- Six screened 5 mm cables enter a robot's connector box here. This part closes the box's window, holds their glands and earths their screens.
- Datum: the window's centre, on the box floor.
- Window: 92 x 54 mm, with a gasket 0.8 mm thick when fitted.
- Two M6 screws at x ±58, y 0 pass through the floor into an earthed steel panel.
- Each gland has an M12 x 1.5 thread 6 mm long and a hexagon 14 mm across flats. It earths the screen through its seat.
- Side walls stand at x ±74 and the lower wall at y −36. Corner posts begin at x ±63, y −25.
- A circuit board lies 10 mm above the floor, from y +30 up.
- Dusty hall; 400 a year.

The screens must reach earth through this plate, so it is steel and zinc-plated: paint would insulate the glands. It is laser cut from 4 mm S235 and tapped. That gives each gland 2.7 turns of thread, enough for a light 5 mm cable.

The outline is 130 x 62 mm. It overlaps the window by 19 mm at the sides, where the 6.6 mm screw holes lie, and by 4 mm above and below. The corners have a 16 mm radius, because square ones would run into the box's posts.

The six threads stand in two rows of three, 31 mm apart across and 25 mm apart in height. The hexagons are about 16 mm over their corners, so a spanner fits between them. All six stay inside the window, so the cables run straight out through it.

CAD program (CadQuery, mm):

```python
"""Data cable entry. The origin is the window's centre on the plate's underside: it lies on the gasket, 0.8 above the box floor. z points into the box."""

import cadquery as cq

CLEAR = {3: 3.4, 4: 4.5, 5: 5.5, 6: 6.6, 8: 9, 10: 11, 12: 13.5, 16: 17.5, 20: 22}  # ISO 273 medium

ENTRY_W, ENTRY_H, ENTRY_R, ENTRY_T = 130, 62, 16, 4
ENTRY_SCREWS_AT = [(-58, 0), (58, 0)]
GLANDS = {"Large gland": (20, 22, 10.8), "Medium gland": (16, 18, 9), "Small gland": (16, 18, 7.3), "Data gland": (12, 14, 5)}  # thread, across flats, cable
GLAND_XS, GLAND_YS = (-31, 0, 31), (15, -10)
ENTRY_POINTS = [(x, y) for x in GLAND_XS for y in GLAND_YS]


result = (
    cq.Workplane("XY")
    .rect(ENTRY_W, ENTRY_H)
    .extrude(ENTRY_T)
    .edges("|Z")
    .fillet(ENTRY_R)
    .faces(">Z")
    .workplane(origin=(0, 0, ENTRY_T))
    .pushPoints(ENTRY_SCREWS_AT)
    .hole(CLEAR[6])
    .pushPoints(ENTRY_POINTS)
    .hole(GLANDS["Data gland"][0])
)
```
